- Closes the service opening in the back of a robot's round body, and is taken off by technicians.
- Body: upright cylinder, 414 mm across. From 55 mm above the datum it draws in slightly, by 0.4 mm of radius at 98 mm. The opening is 260 mm wide, measured straight across, and 160 mm high. Datum: its centre.
- Four M4 threaded inserts, 5 mm across, stand 2 mm proud of the body, 42 degrees either side of the datum and 55 mm above and below it.
- Sponge tape, 14 mm wide and 3 mm thick, lies round the opening and is to be squeezed to 2 mm.
- Other fittings leave room for 110 mm above and below the datum, and 48 degrees to either side.
- Electronics behind need at least 1,000 mm² of open air way. Fingers must not get in.
- Wiped daily with a wet cloth, and knocked by chairs. 200 a year.

Four inserts stand 2 mm proud, and they set the shape. The panel is rolled to an inside radius of 209 mm, 2 mm more than the body. Screwed down, it rests on the inserts, and they set the squeeze of the tape. Along the top edge, where the body draws in, the tape is squeezed only to about 2.4 mm, still a fifth of its thickness.

The screws must not be forced. Round each 4.5 mm hole the 5 mm insert bears on a ring only 0.25 mm wide, 3.7 mm² in all, which yields at about 720 N (195 MPa). Tighten to 0.5 N m, which gives about 625 N. Much harder, and the inserts dig into the panel.

It is 1.5 mm aluminium 5052, laser-cut flat, rolled and painted. This takes no forming tool, which suits 200 a year, and the alloy does not rust where paint is chipped. The cut rim stands 3.5 mm proud of the body where a hand wipes, and left sharp it could cut. So its edges are broken by 0.3 mm, inside and out. The program leaves the slots and the tips of the panel's four corners sharp: break these by 0.3 mm too before painting, but take only the burr off the screw holes, which need their full ring.

The opening reaches 39 degrees to each side. The panel reaches 45 degrees to each side and is 196 mm high, so it covers the 14 mm tape all round and stays inside the room allowed. The screw holes are 4.5 mm.

Seven upright slots, 4 x 50 mm and 4 degrees apart, give about 1,380 mm² of air way. A finger cannot enter 4 mm. They are open to splashes, so the electronics need their own protection.

CAD program (CadQuery, mm):

```python
"""Hatch, rolled to the curve of the robot's body (the torso).

The origin lies on the body's axis, level with the datum; z is up, and +y points to the back, through the datum.
hatch_z is the datum's height above the floor.
"""

import math
import cadquery as cq

LEFT, RIGHT = 1, -1  # the robot faces -y, so its left is +x
SIDES = (LEFT, RIGHT)
clear_d = {3: 3.4, 4: 4.5, 5: 5.5, 6: 6.6, 8: 9}
sheet_t = 1.5
edge_break = 0.3  # on the cut rim; slots and corner tips are broken as far by hand
torso_r = 207
belly = (285, 520)
torso_top = (184, 860)
hatch_z, hatch_h, hatch_angle = 465, 196, 45
hatch_screw_angle, hatch_screw_z = 42, 55
hatch_vents, hatch_vent_pitch, hatch_vent = 7, 4, (4, 50)  # count, degrees apart, slot
cover_lift = 2


def on_torso(bearing, z):
    """A place on the barrel, its z pointing out of the wall and its y up."""
    run = max(z - belly[1], 0)
    drop, rise = torso_r - torso_top[0], torso_top[1] - belly[1]
    arc_r = (rise**2 + drop**2) / (2 * drop)
    lean = math.asin(run / arc_r)
    r = torso_r - arc_r + math.sqrt(arc_r**2 - run**2)
    s, c = math.sin(math.radians(bearing)), math.cos(math.radians(bearing))
    return cq.Plane(
        origin=(r * s, -r * c, z),
        xDir=(c, s, 0),
        normal=(math.cos(lean) * s, -math.cos(lean) * c, math.sin(lean)),
    )


hatch_screw_places = [on_torso(180 + a * hatch_screw_angle, hatch_z + b * hatch_screw_z) for a in SIDES for b in SIDES]
hatch_r = torso_r + cover_lift


def curved_panel(radius, thickness, height, angle):
    """About z, so many degrees either side of +y."""
    return (
        cq.Workplane("XZ")
        .moveTo(radius + thickness / 2, 0)
        .rect(thickness, height)
        .revolve(2 * angle, (0, 0, 0), (0, 1, 0))
        .rotate((0, 0, 0), (0, 0, 1), 90 - angle)
    )


hatch = (
    curved_panel(hatch_r, sheet_t, hatch_h, hatch_angle)
    .faces("%CYLINDER")
    .edges()
    .chamfer(edge_break)  # before the screw holes, which keep their full ring
)
for place in hatch_screw_places:
    hatch = hatch.cut(cq.Workplane(place).circle(clear_d[4] / 2).extrude(5).translate((0, 0, -hatch_z)))
for k in range(hatch_vents):
    place = on_torso(180 + (k - hatch_vents // 2) * hatch_vent_pitch, 0)
    hatch = hatch.cut(cq.Workplane(place).slot2D(*hatch_vent[::-1], 90).extrude(5))

result = hatch
```
